- Joins a landing leg to the underside of a drone's floor plate. The datum is the point where the leg's axis meets that face; x runs outward.
- The leg is an 18 mm tube that leans outward by 22.5°. Its top end is 12 mm down the axis, and it has a 3.4 mm cross hole, fore and aft, 23 mm down.
- The plate is 3 mm thick, with 4.5 mm holes at x = -7 and 9, y = ±16.5. M4 x 10 screws come from above.
- A cover under the plate leaves a well from x = -22 to 42 and y = ±23, 10 mm deep.
- Landing puts up to 165 N upward on the leg's foot, 184 mm outboard.
- It must let go of the leg for repair, and stand rain and pesticide.
- 12,000 are needed each year.

The foot's 165 N at 184 mm tries to peel the seat's inner edge off the plate. Taken about the flange's outer edge, that pulls each inner screw with about 630 N, which M4 carries easily.

I die-cast the seat in A380, with the 22.5° built into the shape. Then the flange's top and the bore are milled, so that the angle doesn't depend on the casting. The flange is 35 x 44 mm, and leaves the outer part of the well to the leaning sleeve. It is 6.5 mm thick to give the M4 screws a full thread.

The bore is 18.1 mm and holds 30 mm of tube against a shoulder. The sleeve round it has walls of about 3.4 mm. A slit runs 22 mm up from the mouth on the outer side, and an M4 screw in an ear closes it. An M3 cross bolt through two flat bosses fixes the leg's height and turn, even if the clamp slackens. The casting is painted.

The model, in FreeCAD:

```python
"""Leg seat."""

import math
import FreeCAD as App
import Part
from FreeCAD import Vector


def sin(angle):
    return math.sin(math.radians(angle))


def cos(angle):
    return math.cos(math.radians(angle))


def tan(angle):
    return math.tan(math.radians(angle))


CLEAR = {3: 3.4, 4: 4.5, 5: 5.5, 6: 6.6}  # clearance holes
DRAFT = 1
CAST_DRAFT = 1.5
STOCK = 0.5
GEAR_D = 18
GEAR_BORE = 18.1
SPLAY = 22.5
FITTING_D = 24
FITTING_THROAT = 15.5
CLAMP_X = 14.5
CLAMP_D = 10
PAD_D, PAD_FACE = 8, 12.6  # bosses under a cross bolt
SEAT_L, SEAT_STOP, SEAT_CLAMP, SEAT_EAR, SEAT_LOCATE, SEAT_SLIT = 42, 12, 34, 16, 23, (3, 22)
SEAT_FLANGE, SEAT_W, SEAT_T = (-20, 15), 44, 6.5
SEAT_SCREWS = [(x, y) for x in (-7, 9) for y in (-16.5, 16.5)]


def rod(d, start, end, end_d=None):
    """A cylinder from start to end, or a cone that ends at end_d."""
    start = Vector(*start)
    way = Vector(*end) - start
    if end_d:
        return Part.makeCone(d / 2, end_d / 2, way.Length, start, way)
    return Part.makeCylinder(d / 2, way.Length, start, way)


def blade(origin, width, thickness, length, draft):
    """A tapered slot, as a mould's blade leaves it: thickness at its mouth at origin, running length upwards."""
    tip = thickness - 2 * length * tan(draft)
    wires = []
    for t, z in ((thickness, 0), (tip, length)):
        corners = [(-width / 2, -t / 2), (width / 2, -t / 2), (width / 2, t / 2), (-width / 2, t / 2)]
        points = [origin + Vector(x, y, z) for x, y in corners]
        wires.append(Part.makePolygon(points + points[:1]))
    return Part.makeLoft(wires, True, True)


LEVEL = App.Placement(Vector(0, 0, 0), App.Rotation(Vector(0, 1, 0), SPLAY))  # from a leg's axes back to upright


def hull(rounds, y=0):
    """The outline drawn tight round circles in the xz plane, each (x, z, radius), given anticlockwise."""
    pairs = list(zip(rounds, rounds[1:] + rounds[:1]))
    normals = [math.degrees(math.atan2(b[1] - a[1], b[0] - a[0]) - math.acos((a[2] - b[2]) / math.dist(a[:2], b[:2]))) for a, b in pairs]

    def point(c, angle):
        return Vector(c[0] + c[2] * cos(angle), y, c[1] + c[2] * sin(angle))

    edges = []
    for (a, b), before, normal in zip(pairs, normals[-1:] + normals, normals):
        sweep = (normal - before) % 360
        edges.append(Part.Arc(point(a, before), point(a, before + sweep / 2), point(a, normal)).toShape())
        edges.append(Part.LineSegment(point(a, normal), point(b, normal)).toShape())
    return Part.Wire(edges)


def fin(rounds, width, draft=CAST_DRAFT):
    """A hull in the xz plane, drawn out to both sides of it with draft."""
    inset = width / 2 * tan(draft)
    drawn = [(x, z, r - inset) for x, z, r in rounds]
    return Part.makeLoft([hull(drawn, -width / 2), hull(rounds), hull(drawn, width / 2)], True, True)


def block(x0, x1, z0, z1, r=1):
    """The corner rounds of a rectangle."""
    return [(x0 + r, z0 + r, r), (x1 - r, z0 + r, r), (x1 - r, z1 - r, r), (x0 + r, z1 - r, r)]


def clamp_ear(z, width, draft=DRAFT):
    """The boss of a clamp screw, beside a sleeve that runs along z."""
    return fin([(CLAMP_X, z, CLAMP_D / 2), (GEAR_D / 2, z, CLAMP_D / 2 + 1)], width, draft)


def bolt_pads(z=0):
    return [rod(PAD_D + 1, (0, side * GEAR_D / 2, z), (0, side * PAD_FACE, z), PAD_D) for side in (1, -1)]


def cross_hole(z=0):
    return rod(CLEAR[3], (0, -PAD_FACE, z), (0, PAD_FACE, z))


def seat_core():
    """The cored throat and slit of a leg seat."""
    throat, rise = FITTING_THROAT / 2 - 0.5, SEAT_STOP + 2 * SEAT_T
    return [
        rod(2 * throat, (0, 0, -SEAT_STOP - STOCK), (0, 0, 2 * SEAT_T), 2 * (throat - rise * tan(CAST_DRAFT))),
        blade(Vector(FITTING_D / 2, 0, -SEAT_L), FITTING_D, *SEAT_SLIT, CAST_DRAFT),
    ]


def seat_casting():
    """Along the leg, from the point where its axis meets the bottom plate."""
    body = rod(FITTING_D + 1, (0, 0, -SEAT_L), (0, 0, SEAT_T))
    flange = fin(block(*SEAT_FLANGE, -SEAT_T, SEAT_T), SEAT_W, DRAFT).transformed(LEVEL.toMatrix())
    ear = clamp_ear(-SEAT_CLAMP, SEAT_EAR, CAST_DRAFT)
    body = body.multiFuse([flange, ear] + bolt_pads(-SEAT_LOCATE)).removeSplitter()
    for core in seat_core():
        body = body.cut(core)
    return body


part = seat_casting()

# face the flange flat where it meets the bottom plate
above = Part.makeBox(100, 100, 50, Vector(-50, -50, 0))
part = part.cut(above.transformed(LEVEL.toMatrix()))

# bore, with a chamfered mouth
bore = rod(GEAR_BORE, (0, 0, 0.6 - SEAT_L), (0, 0, -SEAT_STOP))
mouth = rod(GEAR_BORE + 1.2, (0, 0, -SEAT_L), (0, 0, 0.6 - SEAT_L), GEAR_BORE)
part = part.cut(bore.fuse(mouth))

for d, side in ((CLEAR[4], -1), (4, 1)):
    part = part.cut(rod(d, (CLAMP_X, 0, -SEAT_CLAMP), (CLAMP_X, side * SEAT_EAR / 2, -SEAT_CLAMP)))
part = part.cut(cross_hole(-SEAT_LOCATE))
for x, y in SEAT_SCREWS:
    part = part.cut(rod(4, (x, y, 0), (x, y, -SEAT_T)).transformed(LEVEL.toMatrix()))

result = part.removeSplitter()
Part.show(result)
```
